Fitters unscrew this cap from a sealant gun at every pack, with wet gloves. It closes the barrel and holds a loose nozzle whose flange is 52 to 56 mm across and whose cone is up to 44 mm at its base. The pack pushes on it with 1,500 N.

It screws on a nylon collar. Measured back from the barrel's front face, the collar's body is a cone, 57.3 mm across at the face and widening 2° a side. On it stands a ridge 1 mm high and 2 mm wide at its root, of 4 mm pitch, that starts at 2.5 mm and makes three turns. A plain band 60.6 mm across lies at 18 to 19 mm.

The gun's tray allows 80 mm of width. Sealant will stick to the cap and must peel off. 30,000 a year.

Acetal is tough, slides well on nylon and lets sealant peel off. The cap is injection moulded with its thread.

The thread matches the collar: a ridge 1 mm high, three turns on the 2° taper. The taper makes it easy to start and frees it from the mould's core. The ridges overlap by 0.8 mm, so three turns carry 1,500 N at about 3.5 MPa. A thick nozzle flange holds the cap out and costs part of a turn.

A 45 mm hole in the 3.5 mm floor passes the cone and keeps the smallest flange in. Beyond the thread, the bore runs 0.4 mm wider than the collar's band, which steadies the cap, and the mouth opens to 62.5 mm to lead the barrel in.

Outside it is 69 mm across and 24 mm long. Six flutes, 20 mm wide and 1.2 mm deep, give a wet glove its hold. They run out through the closed end, so the mould pulls straight off.

The model, in CadQuery:

```python
"""Front cap. z runs from the outer face of its closed end to its mouth; the barrel's front face seats at z = 3.5."""

import cadquery as cq
from math import cos, radians, tan

DRAFT, CORE_DRAFT = 1, 0.6
EDGE, PLAY = 0.8, 0.3
CAP_BORE = 59.5
CAP_TAPER = 2
CAP_PITCH = 4
CAP_TURNS = 3
CAP_THREAD_Z = 7.5
RIDGE_H, RIDGE_W, RIDGE_FLANK = 1, 2, 25
CAP_D, CAP_L, CAP_CHAMFER, MOUTH_D, MOUTH_L = 69, 24, 2, 62.5, 1
CAP_FLOOR, CAP_FILLET = 3.5, 1.5
FLUTES, FLUTE_W, FLUTE_L, FLUTE_DEPTH = 6, 20, 21.5, 1.2
NOZZLE_HOLE = 45  # passes the cone of a flanged nozzle
SLOPE, CORE_SLOPE, FLANK = (tan(radians(a)) for a in (DRAFT, CORE_DRAFT, RIDGE_FLANK))


def drafted(size, z):
    """A point (radius, z) on a cone that widens toward the cap's mouth."""
    return size / 2 + z * tan(radians(CAP_TAPER)), z


def ridge(size, way, start):
    """A coarse thread that stands outward (1) or inward (-1) from such a cone."""
    root, _ = drafted(size, start)
    half = [(root + way * h, RIDGE_W / 2 - FLANK * h) for h in (-PLAY, RIDGE_H)]
    slant = CAP_TURNS * CAP_PITCH / cos(radians(CAP_TAPER))
    helix = cq.Wire.makeHelix(
        CAP_PITCH, slant, root, center=cq.Vector(0, 0, start), angle=CAP_TAPER
    ).Edges()[0]
    arcs = 2 * CAP_TURNS
    cuts = [helix.paramAt(i / arcs) for i in range(arcs + 1)]
    path = cq.Wire.assembleEdges([helix.trim(a, b) for a, b in zip(cuts, cuts[1:])])
    return (
        cq.Workplane("XZ")
        .polyline([(r, start + w) for r, w in half] + [(r, start - w) for r, w in half[::-1]])
        .close()
        .sweep(path, isFrenet=True, transition="transformed")
    )


hole = NOZZLE_HOLE

rim, floor, lean = CAP_D / 2, CAP_D / 2 - FLUTE_DEPTH, CORE_SLOPE * CAP_L
body = (
    cq.Workplane(obj=cq.Solid.makeCone(rim - lean, rim, CAP_L))
    .edges("<Z").chamfer(CAP_CHAMFER)
    .edges(">Z").fillet(EDGE)
)

# flutes, which run out at the closed end
flutes = (
    cq.Workplane()
    .polarArray(rim, 0, 360, FLUTES)
    .rect(FLUTE_W / 2, FLUTE_W)
    .extrude(FLUTE_L, taper=DRAFT)
    .cut(cq.Workplane(obj=cq.Solid.makeCone(floor - lean, floor, CAP_L)))
)

# hole, socket, a mouth that leads the barrel in, and thread
socket = (
    cq.Workplane("XZ")
    .polyline([
        (0, 0), (hole / 2, 0), (hole / 2 + SLOPE * CAP_FLOOR, CAP_FLOOR),
        drafted(CAP_BORE, CAP_FLOOR), drafted(CAP_BORE, CAP_L - MOUTH_L),
        (MOUTH_D / 2, CAP_L), (0, CAP_L),
    ])
    .close()
    .revolve(360, (0, 0, 0), (0, 1, 0))
    .edges("%CIRCLE")
    .edges(cq.selectors.RadiusNthSelector(2))
    .fillet(CAP_FILLET)
)

result = body.cut(flutes).cut(socket).union(ridge(CAP_BORE, -1, CAP_THREAD_Z))
```
